A glue melter of 57 kg when full stands on a welded stainless stand with four legs of 50 mm square tube. On each of the stand's two narrow sides, one of these parts stiffens the legs against sideways sway. The legs' outer faces are 346 mm apart there; the top plate's underside is 542 mm above the floor, and its edge projects 1.9 mm beyond the legs. An operator filling the melter may push it sideways with 200 N, half of which comes to each side. The stand is wiped daily. Forty are needed a year.

Four legs under a thin top sway because their upper joints are weak. A deep sheet across each pair of legs turns that joint into a long one.

I cut it by laser from 1.9 mm stainless, the same as the top's projection, so its face ends flush with the top plate's edge. It is 340 mm wide, 3 mm short of each leg's outer face, which leaves a step for the weld.

The height is 205 mm. Each leg takes 50 N and stands free for the 337 mm below the apron, so it brings 17 N m, which the weld holds as a couple of about 82 N between the apron's top and bottom. That is little for thin sheet.

The lower edge is an arch 224 mm wide that rises 45 mm, which leaves full depth at the legs and 160 mm in the middle. A slot of 48 × 10 mm lies 22 mm below the top.

CAD program (CadQuery, mm):

```python
"""End apron."""

import cadquery as cq

T2 = 1.9
STAND_W = 346
STAND_LEG = 50
APRON_H = 205
ARCH_H = 45
length = STAND_W - 6

x = length / 2 - STAND_LEG - 8

result = (
    cq.Workplane("XZ")
    .moveTo(x, -APRON_H)
    .threePointArc((0, ARCH_H - APRON_H), (-x, -APRON_H))
    .lineTo(-length / 2, -APRON_H)
    .lineTo(-length / 2, 0)
    .lineTo(length / 2, 0)
    .lineTo(length / 2, -APRON_H)
    .close()
    .pushPoints([(0, -22)])
    .slot2D(48, 10)
    .extrude(T2)
)
```
